We need 1,000 a year of the fixed internal gear in a joint's output stage, which also holds the output bearing. Measured from its front face, three 38-tooth planets of module 0.5 and 20° pressure angle run at z = 8.85 to 18.85 on a 14.25 mm radius, and the bearing's 52 mm outer ring, 10 mm wide, stands 2.8 mm out of that face under a clamping cover. The rear seats at z = 14.7 on an aluminium housing with a 51 mm bore, chamfered 0.6 mm at its mouth, eight evenly spaced M3 screws and two opposite 3 mm dowels, each midway between two screws, pass on a 57 mm circle, and the whole must go through a 66 mm opening while it takes 25 N m rated, 75 N m peak and 30 N m of tilt, in grease.

The planets' outer pitch points lie at 14.25 + 9.5 = 23.75 mm, which at module 0.5 means 95 teeth. Each mesh carries 25 / (3 × 0.02375) = 351 N when rated.

I turn the ring from 42CrMo4 hollow bar already tempered to 30 HRC, then drill and broach it. With no quench afterwards the teeth stay as cut. Bearing seat, outside and spigot are ground in one holding, so this one piece sets the output's axis to the housing.

The bearing seat is 52.02 mm, 7.2 mm deep, for a bonded ring. Behind it a 49 mm relief stands just outside the 48.75 mm tooth roots and gives the broach a free end. The teeth run on through a 50.96 mm spigot, 5 mm long, with 1.1 mm of wall over the roots. An outside of 63 mm leaves 1.4 mm beyond the 3.2 mm screw holes.

The model, in build123d:

```python
"""Ring gear."""

from math import acos, cos, degrees, hypot, pi, radians, sin, sqrt, tan
from build123d import *

LEAD = 0.3  # lead-in chamfer
BREAK = 0.2  # broken edge
SEAT = 0.01  # gap round the bearing's bonded outer ring, on radius
SLIP = 0.04  # play of a pilot
STATIONS, FIRST_STATION = 8, 22.5  # screws through the ring: their number and the first one's angle
MAIN_BEARING = (40, 52, 10)  # 3808-2RS, two rows of balls in angular contact; its seals close the gear room
MAIN_LIP_D = 49
MAIN_SEAT_D = MAIN_BEARING[1] + 2 * SEAT
PRESSURE_ANGLE = 20
ROOT_ROUND = 0.3
RING_THINNING = 0.02
MODULE = 0.5
RING_TEETH = 95
FLANGE_PROUD = 1
FLANGE_RIM = 4.5
RING_D, RING_L = 63, 14.7
RETAINER_T = 6.3
RETAINER_PCD = 57
RETAINER_HOLE = 3.2
RING_SEAT = FLANGE_RIM - FLANGE_PROUD + MAIN_BEARING[2] - RETAINER_T
RING_RELIEF, RING_SPIGOT_D, RING_SPIGOT_L, RING_ROOT = 8.4, 51, 5, 0.5
RING_BORE = 46.7
LOCK_PIN_D = 3


def polar(r, angle):
    return r * cos(radians(angle)), r * sin(radians(angle))


def tip_d(module, teeth, shift=0):
    return module * (teeth + 2 + 2 * shift)


RING_OUTSIDE = [(RING_D, 0, BREAK), (RING_D, RING_L, BREAK), (RING_SPIGOT_D - SLIP, RING_L, RING_ROOT), (RING_SPIGOT_D - SLIP, RING_L + RING_SPIGOT_L, LEAD)]
RING_INSIDE = [(MAIN_SEAT_D, 0, LEAD), (MAIN_SEAT_D, RING_SEAT), (MAIN_LIP_D, RING_SEAT), (MAIN_LIP_D, RING_RELIEF), (RING_BORE, RING_RELIEF, LEAD),
               (RING_BORE, RING_L + RING_SPIGOT_L)]


def chamfered(corners):
    """The (radius, z) points of a profile, with its chamfers cut."""
    points, out = [(c[0] / 2, c[1]) for c in corners], []
    for k, (corner, (r, z)) in enumerate(zip(corners, points)):
        if len(corner) < 3:
            out.append((r, z))
            continue
        for r1, z1 in (points[k - 1], points[(k + 1) % len(points)]):
            share = corner[2] / hypot(r1 - r, z1 - z)
            out.append((r + (r1 - r) * share, z + (z1 - z) * share))
    return out


def half_section(corners):
    """A closed profile in the XZ plane, to be revolved about Z."""
    with BuildSketch(Plane.XZ) as sketch:
        Polygon(*chamfered(corners), align=None)
    return sketch.sketch


def flank_points(module, teeth, shift, thinning, root_d, top_d):
    """(radius, half angle of the tooth) at the foot, middle and top of an involute flank."""
    alpha = radians(PRESSURE_ANGLE)
    base = module * teeth / 2 * cos(alpha)
    at_base = (module * (pi / 2 + 2 * shift * tan(alpha)) - thinning) / (module * teeth) + tan(alpha) - alpha
    low, high = (tan(acos(base / max(base, d / 2))) for d in (root_d, top_d))
    rolls = (low, sqrt((low * low + high * high) / 2), high)
    return [(base * hypot(1, t), degrees(at_base - t + acos(1 / hypot(1, t)))) for t in rolls]


def gear_outline(module, teeth, shift, thinning, root_d=None, top_d=None):
    """What is cut out to leave the inner teeth: each of its teeth is a gap of the ring, one on +x. Its tips form the ring's tooth roots; its own round roots lie inside the bore."""
    root_d = root_d or module * (teeth - 2.5 + 2 * shift)
    flank = flank_points(module, teeth, shift, thinning, root_d + 2 * ROOT_ROUND * module, top_d or tip_d(module, teeth, shift + 0.1))
    (foot_r, foot), (top_r, top), step = flank[0], flank[-1], 360 / teeth
    with BuildSketch() as outline:
        with BuildLine():
            for k in range(teeth):
                for side in (-1, 1):
                    ThreePointArc(*[polar(r, k * step + side * half) for r, half in flank])
                RadiusArc(polar(top_r, k * step - top), polar(top_r, k * step + top), -top_r)
                ThreePointArc(polar(foot_r, k * step + foot), polar(root_d / 2, (k + 0.5) * step), polar(foot_r, (k + 1) * step - foot))
        make_face()
    return outline.sketch


RING_SPACES = (MODULE, RING_TEETH, 0, -RING_THINNING, RING_BORE - MODULE, tip_d(MODULE, RING_TEETH, 0.25))

with BuildPart() as ring:
    revolve(half_section(RING_OUTSIDE + RING_INSIDE[::-1]), Axis.Z)
    with PolarLocations(RETAINER_PCD / 2, STATIONS, FIRST_STATION):
        Hole(RETAINER_HOLE / 2)
    with PolarLocations(RETAINER_PCD / 2, 2):
        Hole((LOCK_PIN_D + SLIP) / 2)
    extrude(gear_outline(*RING_SPACES), RING_L + RING_SPIGOT_L, mode=Mode.SUBTRACT)

result = ring.part
```
